Inside the drive unit of a toy car, an acetal crown gear with 20 teeth of module 0.5 turns a level axle 10/7 times as fast as itself through this pinion. From the crown's axis, the crown's teeth reach from 5.1 to 5.8 mm along the axle, with their pitch plane 3.5 mm above the axle's centre and tips up to 0.5 mm below that plane, and they can sink another 0.15 mm. The axle is 2 mm steel knurled to 2.15 mm, with a 3 mm collar at 7.65 for the pinion to stop against and 0.4 mm of end play; a held wheel loads the teeth with 3.5 N, and production is 50,000 a year.

The ratio asks for 14 teeth, and module 0.5 then gives the 3.5 mm pitch radius.

The tooth roots are cut 0.7 mm deep in place of the standard 0.625. When the crown sinks by its full play its tips reach 0.65 mm, so standard roots would bottom.

The teeth run from 4.4 to 6.4, which overlaps the crown by at least 0.6 mm on each side and covers the axle's end play. Only 0.7 mm of width carries load, so 3.5 N gives about 36 MPa at the root. PA6 bears that for a short stall, and it runs well against acetal.

A plain 4.4 mm hub carries on to the collar at 7.65. It sets the pinion's place when the axle is pressed in, and lengthens the 1.95 mm bore to 3.25 mm. The bore has its lead-in at the hub end, where the axle enters.

Teeth, hub and bore all draw in one direction, so a simple injection mould makes it.

The model, in build123d:

```python
"""Axle pinion, about z: z = 0 is the teeth's inner end, 4.4 mm from the crown's axis, and the hub points to +z."""

from math import acos, cos, pi, radians, sin, tan
from build123d import *

PRESS_D = 1.95  # in the tough plastics, on a 2 mm rod whose knurl stands out to 2.15
LEAD_IN = 0.3
FOOT = (Align.CENTER, Align.CENTER, Align.MIN)
MODULE, PRESSURE_ANGLE, BACKLASH = 0.5, 20, 0.07
PINION_TEETH, PINION_FROM, PINION_TO, PINION_HUB_TO, PINION_DEDENDUM = 14, 4.4, 6.4, 7.65, 0.7
PINION_HUB_D = 4.4


def polygon(points):
    """An outline through (x, y) or (x, y, corner radius)."""
    with BuildSketch() as outline:
        Polygon(*[p[:2] for p in points], align=None)
        for x, y, radius in (p for p in points if len(p) > 2 and p[2]):
            fillet(outline.vertices().sort_by_distance((x, y, 0))[0], radius)
    return outline.sketch


def turned(profile):
    """A solid about z from (r, z) or (r, z, corner radius)."""
    with BuildPart() as solid:
        revolve(Plane.XZ * polygon(profile), Axis.Z)
    return solid.part


def plain_bore(d, mouth, end):
    """A hole with a lead-in at its mouth only."""
    r, inward = d / 2, LEAD_IN if end > mouth else -LEAD_IN
    return turned(((0, mouth), (r + LEAD_IN, mouth), (r, mouth + inward), (r, end), (0, end)))


def spur_outline(teeth, dedendum=1.25 * MODULE):
    """Involute teeth, with a tooth on +x."""
    pitch_r = MODULE * teeth / 2
    base_r, tip_r, root_r = pitch_r * cos(radians(PRESSURE_ANGLE)), pitch_r + MODULE, pitch_r - dedendum
    start_r = max(base_r, root_r)

    def involute(r):
        return tan(acos(base_r / r)) - acos(base_r / r)

    def flank(r, tooth, side):
        half = (pi * MODULE / 2 - BACKLASH) / (2 * pitch_r) + involute(pitch_r) - involute(max(r, base_r))
        angle = 2 * pi * tooth / teeth + side * half
        return r * cos(angle), r * sin(angle)

    with BuildSketch() as outline:
        with BuildLine():
            for k in range(teeth):
                for side in (-1, 1):
                    Line(flank(root_r, k, side), flank(start_r, k, side))
                    Spline(*[flank(start_r + (tip_r - start_r) * (n / 5) ** 2, k, side) for n in range(6)])
                Line(flank(tip_r, k, -1), flank(tip_r, k, 1))
                Line(flank(root_r, k, 1), flank(root_r, k + 1, -1))
        make_face()
    return outline.sketch


with BuildPart() as pinion:
    extrude(spur_outline(PINION_TEETH, PINION_DEDENDUM), PINION_TO - PINION_FROM)
    Cylinder(PINION_HUB_D / 2, PINION_HUB_TO - PINION_FROM, align=FOOT)
    add(plain_bore(PRESS_D, PINION_HUB_TO - PINION_FROM, 0), mode=Mode.SUBTRACT)

result = pinion.part
```
